- Links the rod of a wastegate actuator to the pin of the flap's lever, and sets the rod's length.
- Datum: the centre of the lever's pin, on the rod's axis.
- Pin: 6 mm, square to the axis, with its own clip. The link must turn freely on it.
- Rod: M6 x 1 male thread, 23 mm long. Its tip is nominally 34 mm from the datum, and the link must suit 3 mm more or less. A lock nut 5.2 mm high jams against the link.
- The length is set in steps of half a turn, once, by the fitter.
- Load: 450 N pull, in pulses.
- Salt spray, near a hot turbine.
- 50,000 a year, at low cost.

Low cost rules out a forged or machined fork. I cut 55 mm of S235 tube, 10 mm outside with a 2.5 mm wall. Its 5 mm bore is already the tapping size for M6, so one end is tapped straight away, 20 mm deep.

The other end is pressed flat over 18 mm. The two walls together make an eye 5 mm thick and about 14.3 mm wide. The 6.2 mm hole turns freely on the pin and lies 9 mm from the end. Beside it, 450 / ((14.3 - 6.2) × 5) = 11 MPa, low enough for pulses. A 12 mm blend leads back to the round tube.

The length leaves 12 mm of thread engaged at the nominal setting. The rod can be set 6 mm longer with one diameter still engaged, or 5.8 mm shorter before the lock nut runs out of thread. Zinc plating protects it.

CAD program (CadQuery, mm):

```python
"""Rod end. The origin is the centre of the tapped end's face; the brief's datum, the pin's centre, lies at Z = -46."""

import math
import cadquery as cq

THREAD = 6
END_D, END_WALL, END_L, END_FLAT, END_BLEND, END_TAP = 10, 2.5, 55, 18, 12, 20
EYE_D, EYE_EDGE = 6.2, 9  # for the 6 mm pin of the wastegate lever, whose own E-clip (DIN 6799) keeps the eye on

r, spread = END_D / 2, (math.pi * (END_D - END_WALL) / 2 + END_WALL) / 2  # the tube widens where it is pressed shut
flat = END_FLAT - END_L
sleeve = flat + END_BLEND

end = (
    cq.Workplane("XZ")
    .polyline([(0, -END_L), (spread, -END_L), (spread, flat), (r, sleeve), (r, 0), (r - END_WALL, 0), (r - END_WALL, sleeve), (0, flat)])
    .close()
    .revolve(360, (0, 0, 0), (0, 1, 0))
)
side = (
    cq.Workplane("YZ")
    .polyline([(END_WALL, -END_L), (END_D, -END_L), (END_D, sleeve), (r, sleeve), (END_WALL, flat)])
    .close()
    .extrude(END_D, both=True)
)
eye = cq.Workplane("XZ").center(0, EYE_EDGE - END_L).circle(EYE_D / 2).extrude(END_D, both=True)
tap = cq.Workplane("XY").circle(THREAD / 2).extrude(-END_TAP)

result = end.cut(side).cut(side.mirror("XZ")).cut(tap).cut(eye)
```
